Three battery packs and their switchgear ride on each side of a multicopter's cockpit, between an upper and a lower rail. Datum: the rails' inner faces, midway up, at the packs' mid-length; x outward, y forward.

- The rails are 30 mm square, 210 mm apart between axes, and scatter in height after welding. Rubber pads 4 mm thick lie on the lower one.
- Each rail takes M5 screws in its inner face at y = -130 and 60.
- The packs, 74 x 352 x 52 mm each, stack 166 mm high with their leg-side face at x = 6. Allow 6 mm of foam behind them and at their ends. Straps pull them outward.
- Switchgear goes on the outer side, by M4 screws in three rows 57 mm apart, at y = -166, -96, -36, 4, 79 and 105; two more at y = 42, 28 mm above and below.
- Total load 11.4 kg, or 570 N in a hard landing.
- Two a year, right and left.

One folded sheet can hold the packs on one side and the switchgear on the other. I use 2 mm 5052, laser-cut and bent, with a web, two shelves and two short ends. It is 368 mm long and 172 high, 4 mm short of the upper rail.

The weight rests on the lower rail's pads, but its centre is about 36 mm outboard of them. In a hard landing that tips the cradle outward with 20 N m. Tabs at top and bottom reach behind the rails to their inner faces, so the tipping pulls the upper tabs against the rail, with about 100 N. Their holes are upright slots, 8 x 6 mm, because the rails' spacing varies.

The shelves are 79 mm deep, while foam and packs take 80. The packs stand 1 mm proud, so the straps clamp packs and not sheet. Shape and holes are the same upside down, so one pattern turned over serves the other side.

The part in CadQuery (millimetres):

```python
"""Cradle. Holds three packs, and carries their switchgear on the outside of its web. Turned over, it serves the left side.
x = 0 is the web's inner face, 86 mm outboard of the rails' inner faces; y and z start at the brief's datum."""

import math
import cadquery as cq

SIDES = (1, -1)  # right, left
TUBE = 30
HALF = TUBE / 2
LOW_Z, UP_Z = 72, 282  # the two planes of tubes
RAIL_X = 175
THIN = 2
THIN_R = 2
CORNER_GAP, CORNER_R = 4, 2  # a flange stops short of its neighbour's bend; every corner of a blank is rounded
CLEAR = {3: 3.4, 4: 4.5, 5: 5.5, 8: 9}  # clearance holes
FRAME_HOLE = 6  # for M5 into the welded frame, with room for its scatter
PAN_X = RAIL_X - HALF
PACK = (74, 352, 52)  # 24S 5.6 Ah
SEPARATOR_T = 5
LINER_T = 6
ROW = PACK[2] + SEPARATOR_T
ROWS = (-ROW, 0, ROW)
WEB_X = 246
BAY_Z = (LOW_Z + UP_Z) / 2
STRAP_W = 25
CRADLE_PAD = (20, 60, 4)
CRADLE_H = UP_Z - LOW_Z - TUBE - 2 * CRADLE_PAD[2]
CRADLE_L = PACK[1] + 2 * (LINER_T + THIN)
CRADLE_DEEP, CRADLE_END = PACK[0] + LINER_T - 1, LINER_T + STRAP_W
TAB_X, TAB_W, TAB_H, TABS_Y = PAN_X - WEB_X, 30, 30, (-130, 60)
TAB_SLOT = FRAME_HOLE + 2  # takes up the scatter between the welded rails
CONTROLLER_Y = -131
CONTACTOR_Y = 92
FUSE_Y = -16
BUS_Y = 42
BUS_SCREW_Z = 28
GEAR_SCREW_Y = {CONTROLLER_Y: 35, CONTACTOR_Y: 13, FUSE_Y: 20}  # half the spacing of each unit's two screws
BEND_R = THIN_R + THIN  # outside of a bend


def channel(plane, depth, half, width):
    """A sheet bent into a channel, open towards -x; half is half its height over the flanges."""
    return (
        cq.Workplane(plane)
        .moveTo(-depth, half)
        .lineTo(THIN - BEND_R, half)
        .tangentArcPoint((THIN, half - BEND_R), relative=False)
        .lineTo(THIN, BEND_R - half)
        .tangentArcPoint((THIN - BEND_R, -half), relative=False)
        .lineTo(-depth, -half)
        .lineTo(-depth, THIN - half)
        .lineTo(-THIN_R, THIN - half)
        .tangentArcPoint((0, BEND_R - half), relative=False)
        .lineTo(0, half - BEND_R)
        .tangentArcPoint((-THIN_R, half - THIN), relative=False)
        .lineTo(-depth, half - THIN)
        .close()
        .extrude(width / 2, both=True)
    )


def upper_tab(along):
    """A tab bent up from the upper flange."""
    root, top = 5 - CRADLE_DEEP, CRADLE_H / 2
    back, tab_z = TAB_X - THIN, top + TAB_H
    return (
        cq.Workplane("XZ", origin=(0, along, 0))
        .moveTo(root, top - THIN)
        .lineTo(back + BEND_R, top - THIN)
        .tangentArcPoint((back, top - THIN + BEND_R), relative=False)
        .lineTo(back, tab_z)
        .lineTo(TAB_X, tab_z)
        .lineTo(TAB_X, top + THIN_R)
        .tangentArcPoint((TAB_X + THIN_R, top), relative=False)
        .lineTo(root, top)
        .close()
        .extrude(TAB_W / 2, both=True)
    )


def is_blank_corner(edge):
    """The edges that run through a bent sheet at the corners of its blank."""
    return edge.geomType() == "LINE" and math.isclose(edge.Length(), THIN, abs_tol=1e-4)


CRADLE_FLAT = (CRADLE_L - 2 * (THIN + THIN_R + CORNER_GAP), CRADLE_H - 2 * (THIN + THIN_R + CORNER_GAP))
GEAR_SCREWS = [(y + s * half, z) for z in ROWS for y, half in GEAR_SCREW_Y.items() for s in SIDES] + [(BUS_Y, s * BUS_SCREW_Z) for s in SIDES]

cradle = channel("XZ", CRADLE_DEEP, CRADLE_H / 2, CRADLE_FLAT[0])
cradle = cradle.union(channel("XY", CRADLE_END, CRADLE_L / 2, CRADLE_FLAT[1]))
for along in TABS_Y:
    tab = upper_tab(along)
    cradle = cradle.union(tab).union(tab.mirror("XY"))
cradle = cradle.edges().filter(is_blank_corner).fillet(CORNER_R)

slots = (
    cq.Workplane("YZ", origin=(TAB_X - THIN / 2, 0, 0))
    .pushPoints([(along, z - BAY_Z) for along in TABS_Y for z in (LOW_Z, UP_Z)])
    .slot2D(TAB_SLOT, FRAME_HOLE, 90)
    .extrude(THIN, both=True)
)
screw_holes = cq.Workplane("YZ").pushPoints(GEAR_SCREWS).circle(CLEAR[4] / 2).extrude(2 * THIN, both=True)

result = cradle.cut(slots).cut(screw_holes)
```
